Behind the connector plate of a robot arm's base lie the motor leads and a small circuit board. Coolant splash must not get in round the plate, which is taken off for service and put back.

Requirements for the seal:

- The opening in the base is 192 x 140 mm with 22 mm corners.
- Round it runs a machined step, 9 mm wide and 2 mm deep, open towards the opening. Its outer corners have a 31 mm radius.
- The plate is 3 mm stainless sheet and lies metal to metal on the face outside the step. This face stands upright.
- Only four M4 screws hold the plate, at ±102 and ±76 mm from the middle, so the seal must not bow it between them.
- The seal must recover when the plate is refitted.
- Yearly need: 800.

With screws 204 mm apart on a 3 mm plate, a hard rubber seal could lift the plate between them. Closed-cell foam seals under little pressure and doesn't soak up coolant. It has to be a soft nitrile rubber foam: polyethylene foam takes a lasting set under the plate, and EPDM foam swells in the coolant's oil.

The step is 2 mm deep, so I make the foam 3 mm thick. The plate closes onto metal and squeezes it by a third, whatever the torque on the screws.

The ring is 8 mm wide in the 9 mm step, with 0.5 mm free on each side. It therefore goes in without stretching, 0.5 mm back from the edge of the opening. But the face is upright and the step has no inner wall, so nothing keeps a loose ring there while the plate is off, and its top run can sag into the opening. I therefore choose foam sheet with a self-adhesive back, which holds the ring to the floor of the step. The floor must be wiped free of oil before the ring goes on. The ring measures 209 x 157 mm outside. The four screws lie beyond its rounded corners, so it needs no holes.

A steel-rule die cuts the whole outline from sheet in one stroke, backing paper included. Such a die is cheap enough for 800 a year.

The model, in FreeCAD:

```python
"""Connector gasket. As it is cut, before the plate squeezes it. Its self-adhesive back is on z = 0."""

import FreeCAD as App
import Part
from FreeCAD import Vector
import math

BOX_OPENING, BOX_CORNER = (192, 140), 22
GASKET_T = 3
GASKET_WIDE = 8


def rounded_rect(w, h, r):
    x, y = w / 2, h / 2
    k = r * (1 - math.sqrt(0.5))
    edges = [
        Part.LineSegment(Vector(-x + r, -y, 0), Vector(x - r, -y, 0)),
        Part.Arc(Vector(x - r, -y, 0), Vector(x - k, -y + k, 0), Vector(x, -y + r, 0)),
        Part.LineSegment(Vector(x, -y + r, 0), Vector(x, y - r, 0)),
        Part.Arc(Vector(x, y - r, 0), Vector(x - k, y - k, 0), Vector(x - r, y, 0)),
        Part.LineSegment(Vector(x - r, y, 0), Vector(-x + r, y, 0)),
        Part.Arc(Vector(-x + r, y, 0), Vector(-x + k, y - k, 0), Vector(-x, y - r, 0)),
        Part.LineSegment(Vector(-x, y - r, 0), Vector(-x, -y + r, 0)),
        Part.Arc(Vector(-x, -y + r, 0), Vector(-x + k, -y + k, 0), Vector(-x + r, -y, 0)),
    ]
    return Part.Face(Part.Wire([e.toShape() for e in edges]))


def round_opening(grow):
    """The opening of the base's box, larger by grow on all sides."""
    return rounded_rect(BOX_OPENING[0] + 2 * grow, BOX_OPENING[1] + 2 * grow, BOX_CORNER + grow)


def plate(outline, thickness):
    return outline.extrude(Vector(0, 0, thickness))


blank = plate(round_opening(GASKET_WIDE + 0.5), GASKET_T)
opening = plate(round_opening(0.5), GASKET_T)

result = blank.cut(opening)
Part.show(result)
```
